If the slewing axis overruns its switches, a dog under the turntable must be caught from either side and its blow passed to a rubber buffer. Design the part that does this.

Datum is its pivot, a 20 mm pin, held by lugs 26 mm apart. A 25 mm plate lies with its underside 50 mm above the pin; its slot is 31 mm along the pin and 100 mm across. Under the plate hang two buffers, 80 mm across and 40 mm long, at 90 mm each side of the pin. Strike plates 6 mm thick will be welded to your part to meet them.

The dog's lower edge passes 88 mm above the pin. Its slanted sides are cut to lie flat on upright faces 36 mm apart. One buffer pushes back with 20 kN in a crash and 31 kN at its limit. Sixty a year.

One lever has to serve both directions, so I make it symmetrical: a head up through the slot and an arm under each buffer. It is cut from 25 mm S355 plate, leaving 1 mm between the lugs, and reamed for the pin.

The head is 36 mm wide and ends 106 mm above the pin, 18 mm above the dog's lower edge. Its top corners are rounded by 4 mm, so 14 mm of its height lies flat on the dog. Below 82 mm it widens to 64 mm at the arms. The arms' upper edge lies 4 mm above the pin: 50 less 40 for the buffer and 6 for the strike plate.

The arm root is the weakest place. There it is 44 mm deep, and 31 kN acts 58 mm away: 31,000 × 58 / (25 × 44² / 6) = 223 MPa, below the yield of S355. Towards the tip the arm tapers to 12 mm, as the moment falls. Fillets of 15 mm ease the inner corners.

CAD program (CadQuery, mm):

```python
"""Slew stop. A rocker: its head stands in the dog's way, and each arm bears on a buffer under the slotted plate.
Drawn lying down: the pin's axis is z, up is +y, and the thickness runs from z = 0 to 25."""

import cadquery as cq

SLEW_BUFFER_DIAMETER, SLEW_BUFFER_LENGTH = 80, 40
ROCKER_T = 25
ROCKER_DROP = 50
ROCKER_PIN = (20, 70)
ROCKER_HEAD, ROCKER_NECK, ROCKER_ROOT, ROCKER_ROOT_R, ROCKER_KEEL = (18, 106), 82, 32, 15, 40
ROCKER_ARM = 90
ROCKER_TIP = 12
STRIKE_PLATE = (96, 90, 6)
ROCKER_SEAT = ROCKER_DROP - SLEW_BUFFER_LENGTH - STRIKE_PLATE[2]  # the top of its arms, above the pin

(head, top), arm, tip = ROCKER_HEAD, ROCKER_SEAT, ROCKER_ARM + SLEW_BUFFER_DIAMETER / 2
side = [(head, top), (head, ROCKER_NECK), (ROCKER_ROOT, arm), (tip, arm), (tip, arm - ROCKER_TIP), (ROCKER_ROOT, -ROCKER_KEEL)]

# the two inner corners, where the arms meet the neck
roots = cq.selectors.BoxSelector((-ROCKER_ROOT - 1, arm - 1, 0), (ROCKER_ROOT + 1, arm + 1, ROCKER_T))

stop = (
    cq.Workplane("XY")
    .polyline(side + [(-x, y) for x, y in side[::-1]])
    .close()
    .extrude(ROCKER_T)
    .edges(cq.selectors.StringSyntaxSelector("|Z") - roots)
    .fillet(4)
    .edges("|Z")
    .edges(roots)
    .fillet(ROCKER_ROOT_R)
    .faces(">Z")
    .workplane(origin=(0, 0, 0))
    .hole(ROCKER_PIN[0])
)

result = stop
```
